At the free end of a blimp's thruster module, two screws clamp the corners of two blowers to a circuit board. They need something to bite into behind the board.

Take the point midway between the screws, on the board's back, as datum; y runs from screw to screw.
- Screws: thread-forming steel, 1.2 × 6 mm, at y = ±4. They come through 1.85 mm of blower and 0.8 mm of board, so 3.35 mm stands out, the last 1 mm tapered.
- The board's end has an open notch, 1.5 mm wide, centred on y = -1.3.
- Air intakes begin 6.5 mm from each screw's axis; stay clear of them.

Each blower weighs 1.31 g and holds a diaphragm that vibrates at 26 kHz. The piece is fitted by hand and has to stay put while the first screw goes in. Yearly need: 60. Keep it as light as you can.

Two loose nuts would do the clamping, but they would spin and get lost. One small piece with both threads is easier to fit.

Bosses 2.8 mm across and 3.6 mm high take all of the 3.35 mm of screw. The pilots run right through and are drilled to 0.95 mm, since holes this small don't sinter true. That leaves a wall of 0.9 mm. The screws form their own threads in the nylon, which also locks them against vibration.

A web 1.4 mm wide and 1 mm thick joins the bosses and stops them from turning. Under it a 1.3 mm peg, as long as the board is thick, drops into the notch and keeps the bar from shifting along y. The notch is open and the peg is loose in it, so the bar can still slide out, drop off or turn with the first screw: hold it against the board with a fingertip until the second screw has caught. The peg's tip is chamfered by 0.3 mm.

PA12, laser sintered with the bosses upright, needs no tool for 60 pieces.

The model, in OpenSCAD:

```openscad
// End bar.

$fn = 96;

BLOWER_HOLES = 17;
BOARD_T = 0.8;
BLOWER_Y = 12.5;
SCREW_Y = BLOWER_Y - BLOWER_HOLES / 2;
PILOT_D = 0.95;
DRILL_STOCK = 0.05;
BOSS_D = 2.8;
BOSS_H = 3.6;
WEB_W = 1.4;
WEB_T = 1;
PEG_D = 1.3;
KEY_Y = 1.3;
LEAD_IN = 0.3;
eps = 0.01;

// Hangs from z = 0, with its root sunk into the web.
module peg(length = BOARD_T) {
    r = PEG_D / 2;
    rotate_extrude()
        polygon([
            [0, -length],
            [r - LEAD_IN, -length],
            [r, -length + LEAD_IN],
            [r, eps],
            [0, eps]
        ]);
}

// Two screw bosses on a web, for one end of a module; the board lies against z = 0.
module boss_pair(web_w, web_t) {
    for (y = [-SCREW_Y, SCREW_Y])
        translate([0, y, 0])
            cylinder(d = BOSS_D, h = BOSS_H);
    translate([-web_w / 2, -SCREW_Y, 0])
        cube([web_w, 2 * SCREW_Y, web_t]);
}

// For a thread-forming screw that enters at z = 0; open at both ends.
module pilot_hole(depth) {
    r = (PILOT_D - DRILL_STOCK) / 2;
    rotate_extrude()
        polygon([
            [0, -eps],
            [r + LEAD_IN + eps, -eps],
            [r, LEAD_IN],
            [r, depth + eps],
            [0, depth + eps]
        ]);
}

difference() {
    union() {
        boss_pair(WEB_W, WEB_T);
        translate([0, -KEY_Y, 0])
            peg();
    }
    for (y = [-SCREW_Y, SCREW_Y])
        translate([0, y, 0])
            pilot_hole(BOSS_H);
}
```
